- Front plate of the small arch that carries a truck's navigation lidar above its control box.
- Heights are above the floor; widths are from the centre line.
- Feet: on plates at 1720 mm. Cables rise through a 25 mm hole in each, 196.5 mm out.
- Top: the lidar's carrier plate lies at 1920 mm. It also holds an aerial 210 mm out at each side, with nut and lead below.
- Strips 3 mm thick follow the arch's outer and inner outline behind this plate, with 25 mm inside bend radius. A matching plate closes the back, 122 mm over both.
- Camera: a bracket 40 x 80 mm on the front, centred at 1860 mm, with two M5 screws one above the other, 64 mm apart. Its lead enters between them. The arch is closed by then.
- It carries about 3 kg, indoors. 600 a year.

Stiffness under a lidar matters more here than strength, so the arch is a closed box and this plate is one of its webs. I cut it from 3 mm mild steel in one piece, so no seam crosses the corners.

Each leg is 37 mm wide, from 178 to 215 mm out. Inside the strips that leaves 31 mm, enough for the 25 mm cable hole. The crossbar runs from 1797 to 1920 mm, and its 123 mm takes the camera's 80 mm bracket with margin above and below.

The outer shoulders slope from 215 mm out at 1815 mm to 115 mm out at the top. This frees the space under the aerials for their nuts and leads. Corner radii match the bent strips.

The camera's two holes are drilled for self-clinching nuts, because nobody can reach inside once the arch is welded. A 12 mm hole between them passes the lead.

CAD program (CadQuery, mm):

```python
"""Portal front."""

import cadquery as cq

T3 = 3.04
T5 = 4.76
CLINCH = {5: (6.4, 8.7, 2), 6: (8.7, 11, 4)}  # self-clinching nuts: hole, body, height
ROOF_Z = 1715
PORTAL_X, PORTAL_FOOT, PORTAL_BEND = (-2, 120), ROOF_Z + T5, 25
PORTAL_OUT = ((215, PORTAL_FOOT), (215, 1815), (115, 1920))
PORTAL_IN = ((178, PORTAL_FOOT), (178, 1797))
CAMERA_Z = 1860
CAMERA_HOLES = 64


def both_sides(half):
    """An arch from its right half, which runs from the foot to the crown."""
    return [*half, *((-y, z) for y, z in reversed(half))]


def arch(x, half, radius):
    return (
        cq.Workplane("YZ", origin=(x, 0, 0))
        .polyline(both_sides(half))
        .close()
        .extrude(T3)
        .edges("|X and (not <Z)")
        .fillet(radius)
    )


def portal_cheek(x):
    return arch(x, PORTAL_OUT, PORTAL_BEND + T3).cut(arch(x, PORTAL_IN, PORTAL_BEND))


cheek = (
    portal_cheek(PORTAL_X[0])
    .faces("<X")
    .workplane(origin=(PORTAL_X[0], 0, CAMERA_Z))
    .pushPoints([(0, s * CAMERA_HOLES / 2) for s in (-1, 1)])
    .hole(CLINCH[5][0])
    .pushPoints([(0, 0)])
    .hole(12)
)

result = cheek
```
